The last piece of a robot arm carries a 6 kg tool on an ISO 9409-1-50-4-M6 face, which is the datum: four M6 on a 50 mm circle from 45°, a 6 mm dowel at 0°, an Ø31.5 recess and an Ø63 spigot. The wrist's Ø94 output ends 35 mm behind it in an Ø80 socket, 8.5 mm deep, with eight radial M3 screws 4.5 mm in, from 22.5°, a 2 mm pin at radius 43 mm, 0°, and a 1 mm O-ring. Inside go an Ø62 circuit board on three 8 mm pillars with M2.5 studs, on a 49 mm circle at 22.5°, 202.5° and 292.5°, and an M8 socket and an M8 button that a 10 mm spanner tightens from outside, at 88° and 112°, 15.5 mm from the datum; torque peaks at 54 N m, IP54 applies, and 500 a year are planned.

Tool face and wrist fit must run true to each other, so I turn both on one piece of 6061-T6, then drill and powder coat it outside the fits.

The wrist end is a spigot of Ø79.98, 8.2 mm long, with a 5 mm wall for the radial M3 threads. At 1.3 N m, eight screws hold 8 × 2,170 × 0.15 × 0.04 = 104 N m by friction, against 54 N m.

Behind the Ø70 neck the inside opens to Ø82 over 21 mm, which gives the board, socket and button room. The neck still lets the Ø62 board in. Outside, Ø15 spot faces give the spanner a flat seat and leave 4.5 mm of wall for the M8 threads.

The floor is 11 mm thick at the M6 holes. Each has 8 mm of thread and is drilled flat at 9.7 mm, so 1.3 mm stays closed and coolant can't enter. At the centre, 2 mm remains behind the standard recess.

The part in FreeCAD (millimetres):

```python
"""Tool flange. Z is the wrist's axis: the tool face, the datum, lies at z = -110 and faces -Z; the wrist's output ends at z = -75."""

import math
import FreeCAD as App
import Part
from FreeCAD import Vector

PITCH = {2.5: 0.45, 3: 0.5, 6: 1, 8: 1}
LEAD_IN = 0.5
WRIST_JOINT = dict(d=80, depth=8.5, bore=70, screw=3, count=8, row=4.5, pin=2, pin_length=8, pin_r=43)
SPIGOT_PLAY = 0.02
SPIGOT_SHORT = 0.3
WRIST = dict(r=47, out=75, pillar_r=24.5)
PILOT_PLAY = 0.02
STUD = 5
TOOL_FACE, TOOL_SPIGOT, TOOL_SPIGOT_LONG, TOOL_RECESS, TOOL_RECESS_DEEP, TOOL_CIRCLE, TOOL_PIN = -110, 63, 6.5, 31.5, 6.2, 50, 6
TOOL_FLOOR, TOOL_ROOM, TOOL_ROOM_TOP, TOOL_WELL, TOOL_WELL_Z, TOOL_THREAD = -99, 82, -78, 36, -101.8, 8
TOOL_PORT_Z = -94.5
TOOL_PORTS = (88, 112)
TOOL_PORT_R = 45.5
PORT_SPOT = 15  # the ports' spot faces take a 10 mm socket spanner
TOOL_BOARD_CIRCLE = 2 * WRIST["pillar_r"]
TOOL_BOARD_ANGLES = (22.5, 202.5, 292.5)
Z = Vector(0, 0, 1)


def turned(profile):
    """A half section revolved about Z. A corner is (r, z), or (r, z, -k): -k chamfers it."""
    corners = [Vector(corner[0], 0, corner[1]) for corner in profile]
    points = []
    for i, corner in enumerate(profile):
        p = corners[i]
        if len(corner) == 3:
            for q in (corners[i - 1], corners[(i + 1) % len(corners)]):
                points.append(p + (q - p).normalize() * abs(corner[2]))
        else:
            points.append(p)
    half = Part.Face(Part.makePolygon(points + [points[0]]))
    return half.revolve(Vector(0, 0, 0), Z, 360)


def polar(r, angle, z=0):
    return Vector(r * math.cos(math.radians(angle)), r * math.sin(math.radians(angle)), z)


def spaced(count, start=0.5):
    return [360 / count * (k + start) for k in range(count)]


def axial(r, angles, z, facing=1):
    """Places on a bolt circle; the direction of each points out of the face."""
    return [(polar(r, a, z), Z * facing) for a in angles]


def radial(r, angles, z):
    return [(polar(r, a, z), polar(1, a)) for a in angles]


def holes(kind, places, d, depth, through=False, lead=3):
    """A set of like holes. kind: tap, ream or spot (a spot face); lead: pitches drilled beyond the thread."""
    core = {"tap": d - PITCH.get(d, 0), "ream": d - 0.1}.get(kind, d)
    drilled = depth + (0 if through else {"tap": lead * PITCH.get(d, 0), "ream": 0.7}.get(kind, 0))
    cutters = []
    for point, out in places:
        cutters.append(Part.makeCylinder(d / 2, depth + 0.1, point + out * 0.1, out * -1))
        if drilled > depth:
            cutters.append(Part.makeCylinder(core / 2, drilled, point, out * -1))
    return cutters


def spigot_holes(j, z):
    threads = radial(j["d"] / 2, spaced(j["count"]), z + j["row"])
    return [*holes("tap", threads, j["screw"], (j["d"] - j["bore"]) / 2 + 0.3, through=True),
            *holes("ream", axial(j["pin_r"], [0], z), j["pin"], j["pin_length"] / 2 + 0.5)]


def tool_flange_profile():
    j, out = WRIST_JOINT, -WRIST["out"]
    top, step = out + j["depth"] - SPIGOT_SHORT, TOOL_FACE + TOOL_SPIGOT_LONG
    return [(0, TOOL_FACE + TOOL_RECESS_DEEP), (TOOL_RECESS / 2, TOOL_FACE + TOOL_RECESS_DEEP), (TOOL_RECESS / 2, TOOL_FACE, -1),
            ((TOOL_SPIGOT - PILOT_PLAY) / 2, TOOL_FACE, -1), ((TOOL_SPIGOT - PILOT_PLAY) / 2, step),
            (WRIST["r"], step, -LEAD_IN), (WRIST["r"], out), ((j["d"] - SPIGOT_PLAY) / 2, out),
            ((j["d"] - SPIGOT_PLAY) / 2, top, -LEAD_IN), (j["bore"] / 2, top), (j["bore"] / 2, TOOL_ROOM_TOP),
            (TOOL_ROOM / 2, TOOL_ROOM_TOP), (TOOL_ROOM / 2, TOOL_FLOOR), (TOOL_WELL / 2, TOOL_FLOOR),
            (TOOL_WELL / 2, TOOL_WELL_Z), (0, TOOL_WELL_Z)]


def port_holes(outside, seat, bore, angles, z):
    return [*holes("spot", radial(outside, angles, z), PORT_SPOT, outside - seat),
            *holes("tap", radial(seat, angles, z), 8, seat - bore + 0.5, through=True)]


def tool_flange_holes():
    return [*holes("tap", axial(TOOL_CIRCLE / 2, spaced(4), TOOL_FACE, -1), 6, TOOL_THREAD, lead=1.7),
            *holes("ream", axial(TOOL_CIRCLE / 2, [0], TOOL_FACE, -1), TOOL_PIN, TOOL_RECESS_DEEP),
            *holes("tap", axial(TOOL_BOARD_CIRCLE / 2, TOOL_BOARD_ANGLES, TOOL_FLOOR), 2.5, STUD + 0.7),
            *spigot_holes(WRIST_JOINT, -WRIST["out"]),
            *port_holes(WRIST["r"], TOOL_PORT_R, TOOL_ROOM / 2, TOOL_PORTS, TOOL_PORT_Z)]


part = turned(tool_flange_profile())
result = part.cut(tool_flange_holes())
Part.show(result)
```
